A floor scrubber's side skirts hang on swinging arms so that they can follow the floor. At each joint between arm and skirt, this bush lets the skirt turn while the bolt stays tight.
- The skirt's carrier is a 6 mm steel plate with a 12 mm hole.
- An M8 bolt passes through the bush into the arm. The arm's face bears on one end of the bush, a 16 mm washer on the other.
- The joint turns through 47°, slowly.
- If a skirt catches, the drive can put 750 N across each bush.
- It runs in dirty water and detergent, without grease.
- Yearly need: 1,600.

The bush has to be a little longer than the plate is thick, or the bolt would clamp the skirt solid. At 6.6 mm it leaves 0.6 mm of end play, and its 11.7 mm diameter leaves 0.3 mm in the hole, enough for grit to wash out. The 8.5 mm bore passes the M8 bolt.

It is turned and parted off from 12 mm bar. I take 303 stainless, since it cuts freely and won't rust fast to the carrier; it is passivated afterwards. Across the joint, 750/(11.7 × 6) = 11 MPa is light for slow turning.

The weak spot is the end face, only 40 mm² inside its 0.3 mm chamfer. A fully tightened M8 would crush it, so I hold the bolt's preload to 6 kN, or 150 MPa, and secure the thread with locking fluid.

The part in FreeCAD (millimetres):

```python
"""Carrier bush."""

import FreeCAD as App
import Part
from FreeCAD import Vector

CARRIER_BUSH = (12, 6.6)

hole, length = CARRIER_BUSH
lead = 0.3

# A round piece along z, with a lead-in on each outer corner
bush = Part.makeCylinder((hole - 0.3) / 2, length)
rims = [e for e in bush.Edges if isinstance(e.Curve, Part.Circle)]
bush = bush.makeChamfer(lead, rims)

# The bore, right through
bush = bush.cut(Part.makeCylinder(8.5 / 2, length + 2, Vector(0, 0, -1)))

result = bush
Part.show(result)
```
